- Output shaft of a mower's power take-off gearbox: 1,000 rpm, 350 Nm, and 434 Nm when the overload clutch slips.
- Distances run from the gear's middle toward the implement.
- Gear: bore 38 mm, hub from −18 to 18 mm, with a keyway for a 10 × 8 × 32 mm key.
- Two 6307 bearings, 35 mm bore and 21 mm wide, stand against the gear's hub.
- A lip seal for a 35 mm shaft runs at 42 to 50 mm.
- The free end is an ISO 500 type 1 stub: 34.8 mm outside, six splines 8.56 mm wide, locking groove 38 mm from the tip. The tip is at 147.3 mm.
- Oil at up to 85 °C inside, dust and rain outside.
- 50 a year.

The weakest place is where the splines run out. There the shaft is 27.7 mm thick, and 434 Nm gives 16 × 434,000/(π × 27.7³) = 104 MPa of shear. Shocks come on top, and the splines must be hardened, so I use 42CrMo4.

The shaft is turned from bar, 186.3 mm long, with a centre hole in its splined end. The gear's seat is 38.04 mm, a press fit in the 38 mm bore, with a keyway 5 mm deep as a back-up. As the seat is larger than the 35 mm journals, the gear goes on over the rear one.

The front journal runs on under the seal to 64 mm, so bearing and lip share one ground diameter. An 8 mm relief behind the 72 mm splines gives the cutter room to run out. The shaft is induction hardened to 55 HRC from its tip back to 41 mm: the splines against wear from the yoke, and the seal's track because dust under the lip would soon cut a groove in soft steel. Journals and gear seat are ground last.

The part in build123d (millimetres):

```python
"""PTO shaft."""

import math
from build123d import *

T13 = 12.7
BEARINGS = {6204: (20, 47, 14), 6205: (25, 52, 15), 6307: (35, 80, 21)}  # bore, outside, width
CENTRE_HOLE = (2.31, 4)  # 60 degrees: radius and depth
SEAT_FIT, LEAD_IN = 0.01, 0.8  # journals are k5, seats M7
X, Y, Z = Vector(1, 0, 0), Vector(0, 1, 0), Vector(0, 0, 1)
CUT = Mode.SUBTRACT
FRONT_WALL_X = 300
GEAR_BORE = 38
GEAR_SEAT = GEAR_BORE + 0.04  # ground; the press fit carries 950 N m, and the key backs it up
CASE_T = 50
CASE_ROOM = 18
CASE_X = FRONT_WALL_X + T13 + CASE_T
SPLINE = (34.8, 8.56, 14.06)
(SPLINE_D, _, SPLINE_ROOT), SPLINE_L, SPLINE_RELIEF, LOCK_GROOVE, PTO_TIP = SPLINE, 72, 8, 38, 510
KEYS = {8: (7, 4), 10: (8, 5)}  # DIN 6885 A, width: height, depth in the shaft
KEY_L = 32


def outline(corners):
    """A face through corners (x, y), or (x, y, radius) where they are rounded."""
    points, stops, edges = [Vector(*c[:2]) for c in corners], [], []
    for k, p in enumerate(points):
        back, on = (points[k - 1] - p).normalized(), (points[(k + 1) % len(points)] - p).normalized()
        radius, half = corners[k][2] if len(corners[k]) > 2 else 0, math.radians(back.get_angle(on)) / 2
        reach = radius / math.tan(half)
        stops.append((p + back * reach, p + (back + on).normalized() * (radius / math.sin(half) - radius) if radius else None, p + on * reach))
    for (start, middle, end), following in zip(stops, stops[1:] + stops[:1]):
        if middle is not None:
            edges.append(Edge.make_three_point_arc(start, middle, end))
        if (following[0] - end).length > 1e-6:
            edges.append(Edge.make_line(end, following[0]))
    face = Face(Wire(edges))
    return face if face.normal_at().Z > 0 else -face


def half_section(points):
    """The section (radius, z) of a round piece, to be revolved about z."""
    return Plane.XZ * outline(points)


def at(point, z_dir=Z, x_dir=None):
    """The place whose origin is point, and whose z points along z_dir."""
    z_dir = Vector(z_dir).normalized()
    return Plane(Vector(point), x_dir if x_dir is not None else Y if abs(z_dir.X) > 0.99 else X - z_dir * z_dir.X, z_dir).location


def keyway(radius, start, width=10):
    with BuildSketch(Plane(key_place(radius, start, width))) as seat:
        SlotOverall(KEY_L, width + 0.02)
    extrude(seat.sketch, radius, mode=CUT)


def key_place(radius, start, width=10):
    return at((radius - KEYS[width][1], 0, start + KEY_L / 2), X, Z)


def spline_flank(x, spline=SPLINE):
    """Half the width of a gap, so far from the axis."""
    return x * math.tan(math.radians(30)) - spline[1] / 2 / math.cos(math.radians(30))


def spline_gaps(spline=SPLINE):
    (outside, _, root), flank = spline, lambda x: spline_flank(x, spline)
    with BuildSketch() as gaps:
        with PolarLocations(0, 6):
            add(outline([(root, -flank(root)), (outside, -flank(outside)), (outside, flank(outside)), (root, flank(root))]))
    return gaps.sketch


def make_pto_blank(stock=0):
    """stock: left on the journals and the gear's seat for grinding."""
    r, seat, end, tip, top = (BEARINGS[6307][0] + SEAT_FIT) / 2, GEAR_SEAT / 2, CASE_ROOM + BEARINGS[6307][2], PTO_TIP - CASE_X, SPLINE_D / 2
    start, groove = tip - SPLINE_L, tip - LOCK_GROOVE
    with BuildPart() as blank:
        revolve(half_section([(0, -end), (r - LEAD_IN, -end), (r + stock, LEAD_IN + stock - end), (r + stock, -CASE_ROOM), (seat + stock, -CASE_ROOM), (seat + stock, CASE_ROOM), (r + stock, CASE_ROOM),
                              (r + stock, start - SPLINE_RELIEF - 3 - stock), (SPLINE_ROOT - 0.2, start - SPLINE_RELIEF),
                              (SPLINE_ROOT - 0.2, start), (top, start), (top, groove - 6), (14.7, groove - 3), (14.7, groove + 3), (top, groove + 6), (top, tip - 4), (top - 2.5, tip),
                              (CENTRE_HOLE[0], tip), (0, tip - CENTRE_HOLE[1])]), Axis.Z)
    return blank.part


with BuildPart() as shaft:
    add(make_pto_blank())
    extrude(Plane.XY.offset(PTO_TIP - CASE_X - SPLINE_L) * spline_gaps(), SPLINE_L, mode=CUT)
    keyway(GEAR_SEAT / 2, -KEY_L / 2)

result = shaft.part
```
